- Open hull that keeps a floating robot's electronics dry in still sea water. Waterline at z = 71; the rim at least 20 mm higher.
- Datum: middle of the robot's underside; x toward the rear, z up.
- It rests on two bars, 10 mm wide, at x = -40 and 65, tops at z = 65, between lugs 80.3 mm apart. Each bar has sockets 6.6 mm across and 3.8 mm deep at y = ±35, with 2.9 mm screws from below.
- Between the bars, and ahead of them as far as x = -104, there is room down to z = 5, within y = ±19. Beyond that, servo leads run under the hull; below the breadboard's screws they reach up to z = 62.7.
- Contents: breadboard 163 x 54 mm, screws on 156 x 47; driver board 62 x 25.4 mm, screws on 56 x 19; battery 78 x 30 x 14 mm, to lie low; power plug 20.6 x 5.2 x 10.2 mm.
- In the water: a forward camera lens, 8 mm, on a body 14 x 14 x 5 mm, and a pressure port, 3.3 mm, under a board 18 x 10 mm. A tilt sensor, 21 x 16 mm, beside them.
- Six flat servo leads arrive at the front right.
- One a year.

Every hole below z = 71 is a leak, so only the lens and the pressure port go through. All screw holes are blind, in bosses and spigots, and the leads climb the side in a two-fingered clip and cross the rim.

The hull is 220 x 79.6 x 30 mm with 5 mm walls. Its rim at z = 95 stands 24 mm above the water.

The battery drops into a well between the bars. It lies on ribs at z = 52.5, over a V-shaped sump that reaches down to 36, so stray water collects below it. A second well at the front holds the sensors. Walls 3 mm high round both wells keep splashes on the floor out of them. The sump's underside, at 34.4, sees 71 - 34.4 = 37 mm of water, or 0.37 kPa, so 1.6 mm is enough for the wells.

Filament prints tend to leak between layers. This shape is sintered in nylon and sealed inside and out with epoxy paint. Such nylon strays by 0.3%, or 0.24 mm on the hull's width, and the paint adds up to 0.1 mm a side. A hull 80 mm wide could so reach 80.44 mm and jam between the lugs, which stand 80.3 mm apart. At 79.6 mm it reaches 80.04 mm at most, which leaves 0.26 mm of play.

The part in build123d (millimetres):

```python
"""Tray. In the robot's own coordinates. Nothing but the potted lens and pressure port goes through it."""

import math
from build123d import *

LOW = (Align.CENTER, Align.CENTER, Align.MIN)
HIGH = (Align.CENTER, Align.CENTER, Align.MAX)
SIDES = (-1, 1)
FIT = 0.15
SLIDE = 0.3
TAP_PILOT = 2.3
TAP_MIDDLE = 13
SMALL_LONG = 9.5
SMALL_PILOT = 1.7
PITCH = 100
PUMP_X = (-PITCH, 0, PITCH)
STATIONS = [(x, side) for side in SIDES for x in PUMP_X]
PLATE_T = 5
UPRIGHT_H = 60
CRADLE_X = (-40, 65)
CRADLE_H = 10
TRAY_X, TRAY_L, TRAY_W, TRAY_H, TRAY_WALL = -15, 220, 79.6, 30, 5  # the width leaves room between the cradles' lugs for the nylon's stray and the paint
TRAY_Z = PLATE_T + UPRIGHT_H
TRAY_FLOOR = TRAY_Z + TRAY_WALL
HULL_WALL, BILGE = 1.6, 3  # the wells' walls stand this far above the floor round them, and keep splashes out
TRAY_SCREW_Y, SPIGOT_D, SPIGOT_L = 35, 6, 3.5  # the tray's four spigots in the cradles
POST_D, POST_H = 5.5, 8
LOOM_Z, LOOM_CLIP_H, LOOM_BARB = 80, 6, 0.7  # the clip on the tray's side, which holds the servos' leads on their way over the rim
BOW_X, BOW_L, BOW_W, BOW_FLOOR = -86.5, 26, 34, 46.5  # the sensors' well
HOLD_FRONT, HOLD_REAR, HOLD_FLOOR, HOLD_PLAY = -32, 57.5, 52.5, 0.5  # the pack's well, and the height of the ribs that the pack lies on
SUMP_KNEE, SUMP_FLOOR, HOLD_RIBS = 45, 36, (-20, 8, 36)  # the V-shaped sump under them, which also trims the robot
GUTTER_Y, GUTTER_W = -8, 24  # takes the pack's leads out from under the breadboard
WIRE_D = 1.3
GRID = 2.54
BREAD_X = 1
BREAD_W = 54
BREAD_HOLES = [(i * 78, j * 23.5) for i in SIDES for j in SIDES]
BREAD_GRIP = 5
DRIVER_X = -98.5
DRIVER_Z = TRAY_FLOOR + POST_H
DRIVER_HOLES = [(x, y) for x in (-28, 28) for y in (-9.5, 9.5)]
HEADERS = [(k * GRID, 3 * GRID) for k in (-7.5, -2.5, 2.5, 7.5)]  # on the driver: four blocks of 3 x 4 pins
LOOM_PITCH = 1.4
LOOM_X = DRIVER_X - HEADERS[0][1]
LOOM_Y = TRAY_W / 2 + 1
PACK_L, PACK_W, PACK_H = 78, 30, 14
PACK_X = HOLD_FRONT + HOLD_PLAY + PACK_L / 2
XT_X = 62
XT_Y = -31
XT_Z = 79
XT_W = 5.2
XT_SEAT_L, XT_LIP = 8, 2
CAMERA_Y = 8
CAMERA_Z = 55
LENS_D = 8
DEPTH = (-84, 8)
DEPTH_PORT = 3.3
TRAY_SCREWS = [(x, side * TRAY_SCREW_Y) for x in CRADLE_X for side in SIDES]
BREAD_SCREWS = [(BREAD_X + x, y) for x, y in BREAD_HOLES]
DRIVER_SCREWS = [(DRIVER_X - y, x) for x, y in DRIVER_HOLES]


def hold(grow, top, mode=Mode.ADD):
    """The pack's well up to that height, grown all round."""
    half, knee, floor = PACK_W / 2 + HOLD_PLAY + grow, SUMP_KNEE - grow * math.tan(math.radians(22.5)), SUMP_FLOOR - grow
    with BuildSketch(Plane.YZ.offset(HOLD_FRONT - grow), mode=Mode.PRIVATE) as section:
        Polygon((-half, top), (-half, knee), (knee - floor - half, floor), (half - knee + floor, floor), (half, knee), (half, top), align=None)
    return extrude(section.sketch, HOLD_REAR - HOLD_FRONT + 2 * grow, dir=(1, 0, 0), mode=mode)


front, rear, hold_w, deck = BOW_X - BOW_L / 2, TRAY_X + TRAY_L / 2 - TRAY_WALL, PACK_W + 2 * HOLD_PLAY, TRAY_FLOOR - BILGE
pilot, gutter = TRAY_FLOOR + BREAD_GRIP - SMALL_LONG - 0.7, rear - HOLD_REAR + 2
with BuildPart() as tray:
    with Locations((TRAY_X, 0, TRAY_Z)):
        Box(TRAY_L, TRAY_W, TRAY_H, align=LOW)
    with Locations((TRAY_X, 0, deck)):
        Box(TRAY_L - 2 * TRAY_WALL, TRAY_W - 2 * TRAY_WALL, TRAY_H, align=LOW, mode=Mode.SUBTRACT)
    for grow, mode in ((HULL_WALL, Mode.ADD), (0, Mode.SUBTRACT)):  # the two wells and the gutter, each inside its wall
        with BuildSketch(Plane.XY.offset(BOW_FLOOR - grow)):
            with Locations((BOW_X, 0)):
                RectangleRounded(BOW_L + 2 * grow, BOW_W + 2 * grow, 1 + grow)
        extrude(amount=TRAY_FLOOR - BOW_FLOOR + grow, mode=mode)
        hold(grow, TRAY_FLOOR, mode)
        with Locations((rear - gutter / 2, GUTTER_Y, TRAY_FLOOR)):
            Box(gutter + 2 * grow, GUTTER_W + 2 * grow, TRAY_WALL - HULL_WALL + grow, align=HIGH, mode=mode)
    with Locations(*[(x, 0, HOLD_FLOOR) for x in HOLD_RIBS]):  # the pack lies on these, clear of the sump
        Box(HULL_WALL, hold_w, 2 * HULL_WALL, align=HIGH)
    with Locations((PACK_X + PACK_L / 2 + HOLD_PLAY, 0, HOLD_FLOOR)):  # its rear stop
        Box(HULL_WALL, hold_w, PACK_H / 2, align=(Align.MIN, Align.CENTER, Align.MIN))
    with BuildSketch(Plane.YZ.offset(XT_X)):  # the XT30's seat
        wall, lip = TRAY_WALL - TRAY_W / 2, -BREAD_W / 2 - SLIDE
        Polygon((wall, deck), (lip, deck), (lip, XT_Z + XT_LIP), (XT_Y + XT_W / 2 + FIT, XT_Z + XT_LIP), (XT_Y + XT_W / 2 + FIT, XT_Z), (XT_Y - XT_W / 2 - FIT, XT_Z),
                (XT_Y - XT_W / 2 - FIT, XT_Z + XT_LIP), (wall, XT_Z + XT_LIP), align=None)
    extrude(amount=XT_SEAT_L / 2, both=True)
    with BuildSketch(Plane.XY.offset(LOOM_Z)):  # the clip's two fingers
        inner, barb = 1.5 * WIRE_D + FIT, LOOM_Y + len(STATIONS) * LOOM_PITCH
        with Locations((LOOM_X, 0)):
            for side in SIDES:
                Polygon(*[(side * x, y) for x, y in ((inner, TRAY_W / 2), (inner + HULL_WALL, TRAY_W / 2), (inner + HULL_WALL, barb + 2), (inner, barb + 2), (inner - LOOM_BARB, barb), (inner, barb))][::side], align=None)
    extrude(amount=LOOM_CLIP_H)
    with Locations(*[(x, y, deck) for x, y in DRIVER_SCREWS]):
        Cylinder(POST_D / 2, DRIVER_Z - deck, align=LOW)
    with Locations(*[(x, y, DRIVER_Z) for x, y in DRIVER_SCREWS]):
        Cylinder(SMALL_PILOT / 2, POST_H, align=HIGH, mode=Mode.SUBTRACT)
    with Locations(*[(x, y, TRAY_FLOOR) for x, y in BREAD_SCREWS]):  # pads keep these holes blind
        Cylinder(POST_D / 2, TRAY_FLOOR - pilot + HULL_WALL, align=HIGH)
        Cylinder(SMALL_PILOT / 2, TRAY_FLOOR - pilot, align=HIGH, mode=Mode.SUBTRACT)
    with Locations(*[(x, y, TRAY_Z - SPIGOT_L) for x, y in TRAY_SCREWS]):
        Cone(SPIGOT_D / 2 - SLIDE, SPIGOT_D / 2, SPIGOT_L, align=LOW)
        with Locations((0, 0, SPIGOT_L)):
            Cylinder(SPIGOT_D / 2, TRAY_WALL, align=LOW)
        Cylinder(TAP_PILOT / 2, SPIGOT_L + TAP_MIDDLE - CRADLE_H + 0.6, align=LOW, mode=Mode.SUBTRACT)
    with Locations(Pos(front, CAMERA_Y, CAMERA_Z) * Rot(0, -90, 0)):
        Cylinder(LENS_D / 2 + SLIDE, HULL_WALL, align=LOW, mode=Mode.SUBTRACT)
    with Locations((*DEPTH, BOW_FLOOR)):
        Cylinder(DEPTH_PORT / 2 + SLIDE, HULL_WALL, align=HIGH, mode=Mode.SUBTRACT)

result = tray.part
```
